- Job: cross wall between the drive bay and the battery bay of a towing vehicle. It also carries the bearings of a lifting shaft.
- Datum: the wall's front face, vehicle centre x = 0, floor z = 0.
- Side walls: inner faces at x = ±187. Their top flanges reach in to x = ±168, underside z = 294.5, with a 3 mm inside bend.
- Two lids meet 15 mm behind the datum face and rest at z = 297.5.
- Two bearing blocks bolt to the front with M8 screws at x = 147 and -96, z = 186 and 214. Thrust is 2,500 N rearwards, 3,000 N at its peak, mostly on the right block.
- A channel, z = 164 to 236, is welded behind and takes that thrust to the sides.
- Also welded to the wall: in front the end of the bridge that carries the drive, x = ±100, z = 227 to 259; behind, the battery bay's floor, z = 38 to 41.
- Five cables pass by the right wall and six by the left, up to 8 mm thick, around z = 266.
- Nothing below z = 30.
- Needed: 200 a year.

The channel behind takes the lift's thrust, so the wall itself can be 3 mm S235, laser-cut and folded once.

The fold is a 30 mm flange at the top, pointing rearwards. The lids meet over its middle, so each gets about half of it as a seat. The flange is 330 mm wide and passes between the side flanges with 3 mm at each end. Below it the wall steps out to the full 374 mm at z = 288.5, under the sides' bends.

Four 9 mm holes take the bearing screws. I cut no lightening window: the screws stand in that field, and the whole sheet keeps wheel dirt off the batteries.

A 44 x 28 mm slot near each wall passes the cables and takes a rubber insert. The bottom edge is at z = 38. The outline's edges are broken by 0.3 mm before folding.

The model, in FreeCAD:

```python
"""Middle bulkhead."""

import math
import FreeCAD as App
import Part
from FreeCAD import Vector

RIGHT = Vector(1, 0, 0)
AFT = Vector(0, 1, 0)
SIDES = (1, -1)

CLEARANCE = {3: 3.4, 4: 4.5, 5: 5.5, 6: 6.6, 8: 9, 10: 11}
EDGE_BREAK = 0.3  # on the cut edges of large sheets that a hand meets
WIDTH, HEIGHT, SKIRT = 380, 300, 38
WALL = 3
LID = 2.5
TOP, INSIDE = HEIGHT - LID, WIDTH - 2 * WALL
FLANGE = 22
BULKHEAD_FLANGE = 30
CABLE_SLOT, CABLE_SLOT_X, CABLE_SLOT_Z = (44, 28), 158, 266  # by the walls, so that the batteries lift out past the cables
LIFT_Z = 200
ARM_T = 8
ARM_X = 84
LEVER_X = 135
LIFT_BLOCK_T = 15
LIFT_BOLT_Z = (-14, 14)
LIFT_BLOCK_X = (LEVER_X + ARM_T / 2 + 0.5, -ARM_X - ARM_T / 2 - 0.5 - LIFT_BLOCK_T)


def rounded(points, radii):
    """A polygon with a radius at each corner; 0 leaves it sharp."""
    corners = []
    for i, (point, radius) in enumerate(zip(points, radii)):
        back = (points[i - 1] - point).normalize()
        ahead = (points[(i + 1) % len(points)] - point).normalize()
        half = back.getAngle(ahead) / 2
        reach = radius / math.tan(half)
        middle = point + (back + ahead).normalize() * (radius / math.sin(half) - radius)
        corners.append((point + back * reach, middle, point + ahead * reach))
    edges = []
    for i, (corner, radius) in enumerate(zip(corners, radii)):
        if radius:
            edges.append(Part.Arc(*corner).toShape())
        edges.append(Part.LineSegment(corner[2], corners[(i + 1) % len(corners)][0]).toShape())
    return Part.Face(Part.Wire(edges))


def break_edges(sheet, t, size):
    """Chamfers both sides of the cuts through a sheet."""
    across = lambda line: abs(line.Length - t) < 0.001
    lines = [line for cut in sheet.Faces if any(map(across, cut.Edges)) for line in cut.Edges if not across(line)]
    return sheet.makeChamfer(size, lines)


def bulkhead(bottom):
    """A cross wall whose top flange lies between those of the sides."""
    half, neck, shoulder = INSIDE / 2, WIDTH / 2 - FLANGE - WALL, TOP - 3 * WALL
    outline = rounded([Vector(x, -2 * BULKHEAD_FLANGE, z) for x, z in [
                          (-half, bottom), (half, bottom), (half, shoulder), (neck, shoulder),
                          (neck, HEIGHT), (-neck, HEIGHT), (-neck, shoulder), (-half, shoulder)]],
                      [0, 0, 0, 2, 0, 0, 2, 0])
    section = rounded([Vector(-WIDTH / 2, y, z) for y, z in [
                          (BULKHEAD_FLANGE, TOP), (0, TOP), (0, bottom),
                          (WALL, bottom), (WALL, TOP - WALL), (BULKHEAD_FLANGE, TOP - WALL)]],
                      [0, 2 * WALL, 0, 0, WALL, 0])
    sheet = section.extrude(RIGHT * WIDTH)
    return sheet.common(outline.extrude(AFT * (4 * BULKHEAD_FLANGE))).removeSplitter()


def cable_slots():
    length, height = CABLE_SLOT
    r, a = height / 2, (length - height) / 2
    slots = []
    for s in SIDES:
        at = lambda x, z: Vector(s * CABLE_SLOT_X + x, -2 * WALL, CABLE_SLOT_Z + z)
        wire = Part.Wire([
            Part.LineSegment(at(-a, -r), at(a, -r)).toShape(),
            Part.Arc(at(a, -r), at(a + r, 0), at(a, r)).toShape(),
            Part.LineSegment(at(a, r), at(-a, r)).toShape(),
            Part.Arc(at(-a, r), at(-a - r, 0), at(-a, -r)).toShape(),
        ])
        slots.append(Part.Face(wire).extrude(AFT * (4 * WALL)))
    return slots


LIFT_BOLTS_AT = [(x + LIFT_BLOCK_T / 2, z) for x in LIFT_BLOCK_X for z in LIFT_BOLT_Z]


def make_middle_bulkhead(edge=EDGE_BREAK):
    part = break_edges(bulkhead(SKIRT), WALL, edge)
    holes = [Part.makeCylinder(CLEARANCE[8] / 2, 4 * WALL, Vector(x, -2 * WALL, LIFT_Z + z), AFT)
             for x, z in LIFT_BOLTS_AT]
    for tool in cable_slots() + holes:
        part = part.cut(tool)
    return part


result = make_middle_bulkhead()
Part.show(result)
```
